- Holds the two ball bearings of a viscometer's rotor upright in the head's base plate.
- Datum: rotor axis and underside of the plate, which is aluminium, 6 mm thick, with an 18.00 mm hole.
- Bearings: 13 mm outside, 5 mm wide, inner rings 8.2 mm across. The lower one lies 1 to 6 mm above the datum, the upper one 16 to 21 mm.
- The inner rings are already pressed on the shaft. Shaft and bearings go in together from above.
- A flange on the shaft turns 23 mm above the datum. A crank sweeps a radius of 11.7 mm only 0.5 mm below the datum.
- Load: the rotor's weight, downwards. A jammed spindle adds two sideways forces of 4.1 N, 42 and 46 mm above the datum.
- At most 60 rpm, indoors.
- Quantity: 1,500 a year.

Two bearings must line up, so they share one straight bore. The housing is turned from aluminium 6061-T6.

A jam loads the upper bearing most, with less than 2 × 4.1 × (46 − 3.5) / 15 = 23 N. The wall is 4 mm above the plate and 2.5 mm within it, which is plenty.

- **Bore:** 13.02 mm, so the outer rings slide in and are fixed with retaining compound. Pressing them in with the shaft already fitted would send the force through the balls.
- **Lip:** 1 mm thick at the bottom, with an 11 mm hole. It carries the lower outer ring, and so the rotor's weight, and stays clear of the 8.2 mm inner ring.
- **Spigot:** 17.98 mm across, bonded into the plate. It ends flush with the underside, because the crank passes 0.5 mm below.
- **Shoulder:** the upper part is 21 mm across and rests on the plate, which sets the height and squares the axis.
- **Top:** level with the upper bearing, 2 mm under the shaft's flange.

The part in build123d (millimetres):

```python
"""Bearing housing, upright on the rotor axis. Z = 0 lies 3 mm below the plate's underside."""

from build123d import *

SLIP = 0.02
PLATE_T = 6
PLATE_Z = 3
PLATE_TOP = PLATE_Z + PLATE_T
BEARING_D = 13
BEARING_W = 5
BEARING_ZS = (4, 19)
BEARING_SEAT = BEARING_D + SLIP
HOUSING_D, HOUSING_SEAT, HOUSING_LIP = 21, 18, 11
HOUSING_TOP = BEARING_ZS[1] + BEARING_W


def turned(*outline):
    """Revolves an outline of (diameter, z) points into the part being built."""
    revolve(Face(Wire.make_polygon([(d / 2, 0, z) for d, z in outline])), Axis.Z)


seat, floor = HOUSING_SEAT - SLIP, BEARING_ZS[0]
with BuildPart() as housing:
    turned((HOUSING_LIP, PLATE_Z), (seat - 0.6, PLATE_Z), (seat, PLATE_Z + 0.6), (seat, PLATE_TOP), (HOUSING_D, PLATE_TOP), (HOUSING_D, HOUSING_TOP - 0.5),
           (HOUSING_D - 1, HOUSING_TOP), (BEARING_SEAT + 0.6, HOUSING_TOP), (BEARING_SEAT, HOUSING_TOP - 0.5), (BEARING_SEAT, floor), (HOUSING_LIP, floor))

result = housing.part
```
